- Turned by hand, it enters a water jet from the side to break it into spray.
- Datum: the jet's centre line, distances measured square to it. The jet is 4 mm thick.
- It runs in a fixed M3 x 0.5 thread between 5.8 and 9.3 mm from the centre line. The bush's outer face is at 10.1 mm, and the thread's mouth in it is 3.6 mm wide and 0.8 mm deep.
- A coil spring, 4.7 mm inside, 5.7 mm outside and 10 mm long when free, stands on that face and holds the setting by pushing the screw outward. It must not be crushed solid, at 2.8 mm.
- The point must reach the jet's centre, and also draw back clear.
- The jet drags on it with about 5 N at 4.1 bar.
- Wet fingers, no tools, no rust.
- Make 100,000 a year.

Reach sets the length. The screw measures 14 mm under its head, and a thicker neck, 4.2 mm in diameter and 3.6 mm long, lands on the bush's face when it is fully in. The point is then 0.3 mm past the jet's centre. Eight turns back, it stands 3.7 mm from the centre line, 1.7 mm clear of the jet.

The same neck centres the spring and always leaves it 3.6 mm, so it cannot be crushed.

The end narrows to 1.6 mm, to enter the jet gradually. With 5 N at the jet's centre, about 6 mm from the thread, the M3 core sees some 20 MPa.

The head is 6.4 mm across, wide enough to cover the spring, and 2.6 mm high for the fingers. Only 1.8 mm of its rim is straight between the rounded edges, and wet fingers would slip on that if it were smooth. So the rim has a straight knurl, 34 grooves at 0.6 mm pitch and 0.25 mm deep, 6.4 mm across its crests. Stainless 304 wire is cold headed and the thread and knurl rolled, which is quick and wastes no metal. Rolling raises the crests, so the head is formed 6.2 mm across.

CAD program (CadQuery, mm):

```python
"""Diffuser screw.

The origin is under the head and z runs outward along the screw.
The jet's centre line is at z = -13.7 when the screw is fully in.
"""

import cadquery as cq

DIFFUSER_D = 3
DIFFUSER_L = 14
DIFFUSER_NECK = 3.6
DIFFUSER = [(0.8, -DIFFUSER_L), (DIFFUSER_D / 2, 1.5 - DIFFUSER_L), (DIFFUSER_D / 2, -DIFFUSER_NECK), (2.1, -DIFFUSER_NECK), (2.1, 0),
            (3.2, 0), (3.2, 2.6)]
KNURL_GROOVES = 34  # 0.6 apart round the head
KNURL_DEPTH = 0.25  # less than either rounded edge, so the grooves run out there

body = (
    cq.Workplane("XZ")
    .polyline([(0, -DIFFUSER_L), *DIFFUSER, (0, 2.6)])
    .close()
    .revolve(360, (0, 0, 0), (0, 1, 0))
)
body = body.edges(cq.selectors.RadiusNthSelector(-1)).edges("<Z").fillet(0.3)
body = body.faces(">Z").edges().fillet(0.5)

# The knurl's 90 degree grooves, for wet fingers
grooves = (
    cq.Workplane("XY", origin=(0, 0, -1))
    .polarArray(DIFFUSER[-1][0], 180 / KNURL_GROOVES, 360, KNURL_GROOVES)
    .polygon(4, 2 * KNURL_DEPTH)
    .extrude(5)
)
body = body.cut(grooves)

result = body
```
